Please design the right-hand side plate of a floor jack's frame. Positions are (forward, up) in mm from the floor below the rear shaft.

- 16 mm shafts pass through at (0, 40) and (204.5, 97), and a 13 mm one at (396, 28).
- A 14 mm stud sits at (221, 71), a 5 mm strut end at (83, 100), and M3 cover screws at (38.3, 96.2) and (154.9, 106.4).
- 4 mm reinforcements are welded inside round the first two shafts.
- A castor bracket is welded outside, from 47 to 105 forward and 24 to 54 up.
- A handle's 30 mm eye turns against the outside at the second shaft.

With the load low, the ram forces the first two shafts apart with 30 kN on this plate (31 kN at the second, with its share of the load), and the front wheel pushes up with 9.3 kN. The lifting arm swings just inside. Keep 8 mm off the floor. Damp garages; 100,000 a year.

The plate is a tie between the first two shafts and a cantilever from the second to the front wheel. It is 4.5 mm S355 sheet, blanked, pressed, pierced and powder coated; dies pay at this volume.

About 31 kN on a 16 mm hole through plate and reinforcement gives 31,000 / (16 x 8.5) = 228 MPa. At 230 mm forward the plate is about 100 mm deep. There 9.3 kN x 166 mm on 4.5 x 100² / 6 gives about 205 MPa, so the depth can fall toward the wheel.

The wheel's push compresses the sloping top edge, so a flange stiffens it. It turns outward to leave the arm its room. At both ends the bend curves away, so the flange runs out without a notch.

Two beads, 2 mm high with sloped walls, stiffen the flat areas. They leave the castor bracket flat ground and stand back from the handle's eye. The holes are 0.2 mm over their shafts and studs. The two for the cover screws are drawn at their thread's 3 mm, which is too small to pierce in 4.5 mm S355: they are drilled 2.5 mm and tapped M3, and plugged while the plate is coated.

CAD program (FreeCAD, mm):

```python
"""Right plate."""

import FreeCAD as App
import Part
from FreeCAD import Vector
from math import cos, degrees, radians, sin, sqrt, tan

PUNCHED = 0.2
REAR, PIVOT, FRONT = (0, 40), (204.5, 97), (396, 28)
PLATE_T = 4.5
TAIL, NOSE_END, TAIL_TOP, TOP_SLOPE = -21, 410, 97, 5
FLANGE_FROM, FLANGE_TO, FLANGE_TOP, FLANGE_SLOPE, FLANGE_W, FLANGE_R = 222, 380, 115, 19, 17.5, 6
STRAIGHT_FROM, STRAIGHT_L, RUN_OUT_R = 18, 136, 30  # along the flange: at both ends its bend turns away, so that it runs out without a notch
PEAK_AT, TAPER_L, TAPER_W = 235, 28, 8  # it tapers toward the plate's peak,
STEP_FROM, STEP_TO, NOSE_TOP, NOSE_FALL, NOSE_BLEND = 373, 383, 55, 8, 20  # and steps down to its nose on a wide blend
BEAD_H, BEAD_SLOPE = 2, 30
SHAFT_STEP = 16
AXLE_STEP = 13
STRUT = (83, 100)
STRUT_PIN = 5
COVER_FROM = 3
COVER_SCREWS = (35, 152)
COVER_SCREW_DROP = 6
HANDLE_EYE = 30
LINK_AT = (16.5, -26)
STUD_D = 14

UP = Vector(0, 0, 1)


def polar(start, length, angle):
    return start[0] + length * cos(radians(angle)), start[1] + length * sin(radians(angle))


STUD = (PIVOT[0] + LINK_AT[0], PIVOT[1] + LINK_AT[1])
COVER_AT = polar((TAIL, TAIL_TOP), COVER_FROM - TAIL, TOP_SLOPE)
SCREW_HOLES = [polar(polar(COVER_AT, x, TOP_SLOPE), COVER_SCREW_DROP, TOP_SLOPE - 90) for x in COVER_SCREWS]


def outline(*corners):
    """The edges of a polygon, counterclockwise; a third number rounds its corner."""
    points = [Vector(c[0], c[1], 0) for c in corners]
    bends = []
    for i, (x, y, *radius) in enumerate(corners):
        point = points[i]
        if not radius:
            bends.append((point,))
            continue
        r = radius[0]
        back = (points[i - 1] - point).normalize()
        ahead = (points[(i + 1) % len(points)] - point).normalize()
        half = back.getAngle(ahead) / 2
        middle = point + (back + ahead).normalize() * (r / sin(half) - r)
        bends.append((point + back * (r / tan(half)), middle, point + ahead * (r / tan(half))))
    edges = []
    for bend, following in zip(bends, bends[1:] + bends[:1]):
        if len(bend) == 3:
            edges.append(Part.Arc(*bend).toShape())
        edges.append(Part.makeLine(bend[-1], following[0]))
    return edges


def bead(edges, z, height, inset):
    """A pressed bead with sloped walls, drawn in by inset for the sheet's hollow side."""
    # its foot is sunk, so that the sloped walls come out at z drawn in
    sunk = inset * tan(radians(BEAD_SLOPE / 2)) * tan(radians(BEAD_SLOPE))
    rise = height + sunk
    walls = []
    for edge in edges:
        start, end = edge.valueAt(edge.FirstParameter), edge.valueAt(edge.LastParameter)
        inward = UP.cross(edge.tangentAt(edge.FirstParameter))
        slope = Part.makeLine(start, start + inward * (rise / tan(radians(BEAD_SLOPE))) + UP * rise)
        if isinstance(edge.Curve, Part.Circle):
            angle = degrees(edge.LastParameter - edge.FirstParameter)
            walls.append(slope.revolve(edge.Curve.Center, edge.Curve.Axis, angle))
        else:
            walls.append(slope.extrude(end - start))
    rim = [e for wall in walls for e in wall.Edges if e.BoundBox.ZMin > rise / 2]
    faces = walls + [Part.Face(Part.Wire(edges)), Part.Face(Part.Wire(rim))]
    return Part.makeSolid(Part.makeShell(faces)).translated(Vector(0, 0, z - sunk))


def flange_top(x):
    return FLANGE_TOP - (x - FLANGE_FROM) * tan(radians(FLANGE_SLOPE))


def plate_outline(flange=0):
    """The side plate seen from outside; flange is what its blank needs beyond the bend."""
    tip, root = [(x, flange_top(x) + flange) for x in (STEP_FROM, FLANGE_FROM + STRAIGHT_FROM)]
    return outline((TAIL, 16.5, 20), (NOSE_END, 9.5, 15), (NOSE_END, NOSE_TOP - NOSE_FALL, 20), (STEP_TO, NOSE_TOP, NOSE_BLEND), (*tip, NOSE_BLEND), root,
                   (*polar((TAIL, TAIL_TOP), PEAK_AT, TOP_SLOPE), 15), (TAIL, TAIL_TOP, 18))


def panel_outline():
    """The large bead's foot."""
    eye_r = HANDLE_EYE / 2 + 1.5
    r = 6
    edges = outline((14, 62, 8), (293, 56, 6), (293, 75, 8), (214, 102), (14, 84, 8))
    # the bead stands back from the carry handle's eye
    pivot = Vector(*PIVOT, 0)
    before, after = edges[5:7]  # the two lines that meet at the sharp corner
    bends = []
    for line, side in ((before, -1), (after, 1)):
        along = line.tangentAt(line.FirstParameter)
        inward = UP.cross(along)
        base = line.valueAt(line.FirstParameter) + inward * r
        across = (pivot - base).dot(inward)
        centre = base + along * ((pivot - base).dot(along) + side * sqrt((eye_r + r) ** 2 - across ** 2))
        on_line = centre - inward * r
        on_eye = pivot + (centre - pivot) * (eye_r / (eye_r + r))
        middle = centre + (on_line + on_eye - centre * 2).normalize() * r
        bends.append((on_line, middle, on_eye))
    (line_1, middle_1, eye_1), (line_2, middle_2, eye_2) = bends
    edges[5:7] = [
        Part.makeLine(before.valueAt(before.FirstParameter), line_1),
        Part.Arc(line_1, middle_1, eye_1).toShape(),
        Part.Arc(eye_1, pivot - Vector(0, eye_r, 0), eye_2).toShape(),
        Part.Arc(eye_2, middle_2, line_2).toShape(),
        Part.makeLine(line_2, after.valueAt(after.LastParameter)),
    ]
    return edges


def wall_section(x, skin):
    """The flange's bend in section, at x along the flange."""
    r = FLANGE_R + PLATE_T - skin
    bend = Part.Arc(
        Vector(x, -skin - r, skin),
        Vector(x, *polar((-skin - r, skin + r), r, -45)),
        Vector(x, -skin, skin + r),
    ).toShape()
    rest = Part.makePolygon([Vector(x, y, z) for y, z in (
        (-skin, skin + r),
        (-skin, 30),
        (RUN_OUT_R, 30),
        (RUN_OUT_R, -1),
        (-30, -1),
        (-30, skin),
        (-skin - r, skin),
    )])
    return Part.Face(Part.Wire([bend] + rest.Edges))


def plate_form(skin):
    """All that lies under the side plate's inner (0) or outer (PLATE_T) face."""
    panel = panel_outline()
    rib = outline((135, 24, 10), (364, 18.5, 10), (364, 40, 10), (135, 45.5, 10))
    straight_to = STRAIGHT_FROM + STRAIGHT_L
    rear = wall_section(STRAIGHT_FROM, skin).revolve(Vector(STRAIGHT_FROM, RUN_OUT_R, 0), Vector(0, 0, -1), 60)
    front = wall_section(straight_to, skin).revolve(Vector(straight_to, RUN_OUT_R, 0), Vector(0, 0, 1), 60)
    wall = (
        wall_section(STRAIGHT_FROM, skin)
        .extrude(Vector(STRAIGHT_L, 0, 0))
        .fuse([rear, front])
        .removeSplitter()
        .rotated(Vector(0, 0, 0), UP, -FLANGE_SLOPE)
        .translated(Vector(FLANGE_FROM, FLANGE_TOP, 0))
    )
    form = Part.makeBox(NOSE_END - TAIL + 40, 170, 15 + skin, Vector(TAIL - 20, -10, -15)).fuse(wall)
    for shape in (panel, rib):
        form = form.fuse(bead(shape, skin, BEAD_H, PLATE_T - skin))
    return form.removeSplitter()


PLATE_HOLES = [(at, d + PUNCHED) for at, d in ((REAR, SHAFT_STEP), (PIVOT, SHAFT_STEP), (FRONT, AXLE_STEP), (STUD, STUD_D), (STRUT, STRUT_PIN))]

blank = Part.Face(Part.Wire(plate_outline(flange=2))).extrude(Vector(0, 0, FLANGE_W))
for at, d in PLATE_HOLES + [(at, 3) for at in SCREW_HOLES]:
    blank = blank.cut(Part.makeCylinder(d / 2, FLANGE_W + 2, Vector(*at, -1)))

# the flange's round corner and its taper
corner_arc = Part.Arc(
    Vector(FLANGE_TO - 6, 0, FLANGE_W),
    Vector(FLANGE_TO - 6 + 6 * cos(radians(45)), 0, FLANGE_W - 6 + 6 * sin(radians(45))),
    Vector(FLANGE_TO, 0, FLANGE_W - 6),
).toShape()
corner_lines = Part.makePolygon([
    Vector(FLANGE_TO, 0, FLANGE_W - 6),
    Vector(FLANGE_TO + 6, 0, FLANGE_W - 6),
    Vector(FLANGE_TO + 6, 0, FLANGE_W + 6),
    Vector(FLANGE_TO - 6, 0, FLANGE_W + 6),
    Vector(FLANGE_TO - 6, 0, FLANGE_W),
])
corner = Part.Face(Part.Wire([corner_arc] + corner_lines.Edges)).extrude(Vector(0, 150, 0))
taper = Part.Face(Part.makePolygon([
    Vector(PIVOT[0], 0, FLANGE_W),
    Vector(PIVOT[0], 0, TAPER_W),
    Vector(FLANGE_FROM, 0, TAPER_W),
    Vector(FLANGE_FROM + TAPER_L, 0, FLANGE_W),
    Vector(PIVOT[0], 0, FLANGE_W),
])).extrude(Vector(0, 150, 0))

plate = (
    plate_form(PLATE_T)
    .cut(plate_form(0))
    .common(blank)
    .cut(corner)
    .cut(taper)
    .removeSplitter()
)

result = plate
Part.show(result)
```
